A robot's base turn ends at a steel pin that slides in a channel. If the robot runs away, this part stands between the pin and the channel's end and must stop it once. It is then replaced.

- Take at least 2.5 kJ within 46 mm, after which the pin reaches the end of its slot.
- Keep the force under 70 kN, for the sake of the dowels behind it.
- The channel is 50.3 mm wide and 40.3 mm high. Its end wall is 12 mm thick, with a 6.6 mm hole 20 mm above the floor.
- The pin's flat foot, 50 × 40 mm, touches the part 75 mm from that wall.
- It sits indoors, in dust and some oil, for years before use.
- 4,000 a year, two per robot.

2.5 kJ over 46 mm means an average of at least 54 kN. A spring or rubber block would throw the arm back; a tube that folds keeps the energy.

I turn it from soft S235 bar, which folds without cracking. With 30 mm outside and a 2.5 mm wall, the section is π × 27.5 × 2.5 = 216 mm². At a flow stress of about 280 MPa that gives 60 kN, and 60 kN × 46 mm = 2.8 kJ. This assumes that the force holds while the folds form, so it must be proved in a crush test.

The tube is 75 mm long and fills the gap between wall and pin. An 8 mm floor leaves 67 mm of hollow length for the 46 mm stroke. The floor has an M6 thread, so one screw through the end wall holds the tube and releases it after a crash. Blackening and a film of oil keep rust off.

The model, in OpenSCAD:

```openscad
// Crush tube.

$fn = 96;

LEAD_IN = 0.5;  // at 45 degrees on every edge
CRUSH_D = 30;
CRUSH_WALL = 2.5;
CRUSH_L = 75;
CRUSH_FLOOR = 8;
SCREW_D = 6;
eps = 0.5;

module turn() {
    outer = CRUSH_D / 2;
    inner = outer - CRUSH_WALL;
    rotate_extrude()
        polygon([
            [0, 0],
            [outer - LEAD_IN, 0],
            [outer, LEAD_IN],
            [outer, CRUSH_L - LEAD_IN],
            [outer - LEAD_IN, CRUSH_L],
            [inner + LEAD_IN, CRUSH_L],
            [inner, CRUSH_L - LEAD_IN],
            [inner, CRUSH_FLOOR],
            [0, CRUSH_FLOOR]
        ]);
}

difference() {
    turn();
    // screw
    translate([0, 0, -eps])
        cylinder(d = SCREW_D, h = CRUSH_FLOOR + 2 * eps);
}
```
